- Job: close the front of a hospital robot between the scanner slot and the floor.
- Heights from the floor, widths from the middle. The skirt's foot is at 48 mm and the slot's lower edge at 172.
- The side covers, 4 mm thick, end 230 mm out. Their outside surface continues across the front: radius 1,200 mm to 193 mm along the skin, then 150 mm.
- A contact edge on a steel rail, 42 to 84 mm high, stands 1 mm ahead of the skin and takes the knocks. Its two brackets, 60 mm wide, pass to the chassis 152 mm out, at 48 to 78 mm. Its 4 mm lead enters 95 mm left, 58 mm high.
- Rail, brackets and lead come off downwards while this part stays on.
- The chassis ends 24 mm behind the skin. Its top is at 106 mm. Two ABS blocks, 40 mm wide, stand on it 105 mm out to each side: they are bonded to this part's inside and screwed from below, so the skin needs no holes for screws.
- Wiped daily; 300 a year.

Since the rail takes the knocks, this is only a cover. It curves one way, so it is cut from flat 4 mm ABS, bent hot over a form and painted. That needs no mould.

It is 124 mm high and 464 long, measured round the skin, and stops 0.6 mm short of the side covers' ends, so the painted edges don't rub.

Three notches let the rail's parts through. Two are 64 mm wide and reach up to 80 mm, 2 mm clear of the brackets on each side and above. The third is 8 mm wide, up to 62 mm, for the lead. All are open at the foot, because the rail leaves downwards; closed windows would trap it.

The rail and its contact edge reach up to 84 mm, so they hide the notches' upper ends.

CAD program (FreeCAD, mm):

```python
"""Front bumper. Notched behind the contact edge for its lead and its rail's brackets."""

import math

import FreeCAD as App
import Part
from FreeCAD import Vector

WALL = 4
SKIRT_Z = 48
SEAM_GAP = 0.6
WHITE_Y = 318
FRONT_PLAN = (0, 1200, 150, WHITE_Y)  # apex x, crown radius, corner radius, half width
NOSE_PLAN = (505, *FRONT_PLAN[1:])
FRONT_Y = 230  # the side frames end here
SLOT_Z = 206
SLOT_H = 68
EDGE_Y = 95
EDGE_Z = 58
BRACKET_S = 152
BRACKET_W = 60
BRACKET_Z = (48, 78)


def corner_of(plan):
    """Centre x of a plan's corner arcs, and the angle in radians at which they leave the crown."""
    apex, crown, corner, half = plan
    turn = math.asin((half - corner) / (crown - corner))
    return apex - (-1 if apex < 0 else 1) * (crown - (crown - corner) * math.cos(turn)), turn


def knees(plan):
    """How far along the skin the corner begins and ends."""
    turn = corner_of(plan)[1]
    return plan[1] * turn, plan[1] * turn + plan[2] * (math.pi / 2 - turn)


def run_to(plan, y):
    """How far along the skin its corner reaches that y."""
    return knees(plan)[0] + plan[2] * (math.asin((y - plan[3] + plan[2]) / plan[2]) - corner_of(plan)[1])


def along(plan, s, inset=0.0):
    """The point s along the skin from the middle toward +y."""
    apex, crown, corner, half = plan
    way, side, (cx, turn), (s1, s2) = -1 if apex < 0 else 1, math.copysign(1, s), corner_of(plan), knees(plan)
    if abs(s) <= s1:
        angle, x, y, radius = abs(s) / crown, apex - way * crown, 0, crown
    else:
        angle, x, y, radius = min(turn + (abs(s) - s1) / corner, math.pi / 2), cx - way * max(abs(s) - s2, 0), half - corner, corner
    return x + (radius - inset) * way * math.cos(angle), side * (y + (radius - inset) * math.sin(angle))


SIDES = (-1, 1)


def strip(plan, inset, thick, s0, s1, z0, z1):
    """A curved wall that follows a plan from s0 to s1, with square ends."""
    stops = [s0, *sorted(side * k for k in knees(plan) for side in SIDES if s0 < side * k < s1), s1]
    edges = []
    for depth, other, run in ((inset, inset + thick, stops), (inset + thick, inset, stops[::-1])):
        for a, b in zip(run, run[1:]):
            points = [Vector(*along(plan, s, depth), z0) for s in (a, (a + b) / 2, b)]
            if abs(a + b) / 2 > knees(plan)[1]:
                edges.append(Part.LineSegment(points[0], points[2]).toShape())
            else:
                edges.append(Part.Arc(*points).toShape())
        ends = [Vector(*along(plan, run[-1], d), z0) for d in (depth, other)]
        edges.append(Part.LineSegment(*ends).toShape())
    return Part.Face(Part.Wire(edges)).extrude(Vector(0, 0, z1 - z0))


def front_panel(plan, y, z0, z1):
    return strip(plan, 0, WALL, -run_to(plan, y), run_to(plan, y), z0, z1)


notches = [(EDGE_Y, 4, EDGE_Z + 4)] + [(side * BRACKET_S, BRACKET_W / 2 + 2, BRACKET_Z[1] + 2) for side in SIDES]
bumper = front_panel(NOSE_PLAN, FRONT_Y - SEAM_GAP, SKIRT_Z, SLOT_Z - SLOT_H / 2)
for s, half, top in notches:
    bumper = bumper.cut(strip(NOSE_PLAN, -5, 15, s - half, s + half, 0, top))

result = bumper
Part.show(result)
```
